- Pivot bearing for the swinging arm of a machine's control console. It is welded into the top wall of a steel beam, 9.5 mm thick, in a 50 mm hole.
- The arm's pin enters from above: 34.9 mm diameter, 100 mm long. A nylon washer, 49 mm wide and 2 mm thick, lies between the pin's collar and this part.
- The pin has a groove for a clamp screw, 9 mm wide and centred 8 mm below this part's top face. The screw belongs to an adjustable M8 lever with an 18 mm hub, which must turn freely above the beam. The lever's 63 mm handle can be lifted and reset, so it needs no full turn.
- An 8 mm dowel in the pin's collar, 30.5 mm from the axis, reaches 5 mm below the top face. It must stop the arm 45° either way, to save the cables inside the pin.
- Arm and console: about 40 kg, centred 350 mm from the pivot.
- 25 a year, in a dusty shop.

The weight gives 40 x 9.81 x 0.35 = 137 N m of tilt, so the bearing should be long. The 35 mm bore is 96 mm long, of which 83.5 mm lie below the pin's groove. These alone keep the edge pressure at 6 x 137,000 / (35 x 83.5²) = 3.4 MPa, low enough for plain steel that is moved by hand now and then.

The body is 49.8 mm across and drops through the hole. A 76.2 mm collar rests on the beam for the weld. It is 20 mm high, which puts the clamp screw 12 mm above the beam and leaves 3 mm under the lever's hub. It also gives the M8 thread about 20 mm of metal.

For the dowel a curved slot, 9 mm wide and 6 mm deep, is milled in the top face. It lies opposite the clamp screw, since it would break into that hole. Apart from that slot and the screw's hole everything is round, so the part is turned and bored from mild steel, which welds well. The weld can draw the bore in, and the pin has only about 0.1 mm of play, so the bore is reamed to 35 mm after welding.

The part in build123d (millimetres):

```python
"""Arm socket."""

import math
from build123d import *

RIGHT, BACK, UP = Vector(1, 0, 0), Vector(0, 1, 0), Vector(0, 0, 1)
UNDER = (Align.CENTER, Align.CENTER, Align.MAX)
DROP_D = 76.2
PIN_D = 35
PIN_GROOVE = 10
SOCKET_D, SOCKET_L, SOCKET_COLLARS, WASHER_T = 49.8, 96, (20, 86), 2
SWIVEL = 45
SWIVEL_R = 30.5
SWIVEL_DOWEL = 8
SWIVEL_SLOT = (9, 6)


def at(origin, z=UP, x=None):
    """A place whose z axis, and x axis if given, point those ways."""
    return Plane(Vector(origin), x_dir=x or (BACK if abs(Vector(z).X) > 0.9 else RIGHT), z_dir=z).location


def drill(d, depth, spots, out=UP):
    with Locations(*[at(spot, out) for spot in spots]):
        Cylinder(d / 2, depth, align=UNDER, mode=Mode.SUBTRACT)


def outline(*corners, mode=Mode.ADD):
    area = sum(a[0] * b[1] - b[0] * a[1] for a, b in zip(corners, corners[1:] + corners[:1]))
    Polygon(*(corners if area > 0 else corners[::-1]), align=None, mode=mode)


def socket_outside(collar):
    return [(DROP_D / 2 - 1, 0), (DROP_D / 2, -1), (DROP_D / 2, -collar), (SOCKET_D / 2, -collar), (SOCKET_D / 2, 1 - SOCKET_L), (SOCKET_D / 2 - 1, -SOCKET_L)]


collar = SOCKET_COLLARS[0]

with BuildPart() as bush:
    with BuildSketch(Plane.XZ):
        outline(*socket_outside(collar), (PIN_D / 2, -SOCKET_L), (PIN_D / 2, -1), (PIN_D / 2 + 1, 0))
    revolve(axis=Axis.Z)
    drill(8, DROP_D / 2, [(DROP_D / 2, 0, WASHER_T - PIN_GROOVE)], RIGHT)
    arc = SWIVEL - math.degrees((SWIVEL_SLOT[0] - SWIVEL_DOWEL) / 2 / SWIVEL_R)
    with BuildSketch():
        with BuildLine(mode=Mode.PRIVATE) as middle:
            CenterArc((0, 0), SWIVEL_R, 180 - arc, 2 * arc)
        SlotArc(middle.edge(), SWIVEL_SLOT[0])
    extrude(amount=-SWIVEL_SLOT[1], mode=Mode.SUBTRACT)

result = bush.part
```
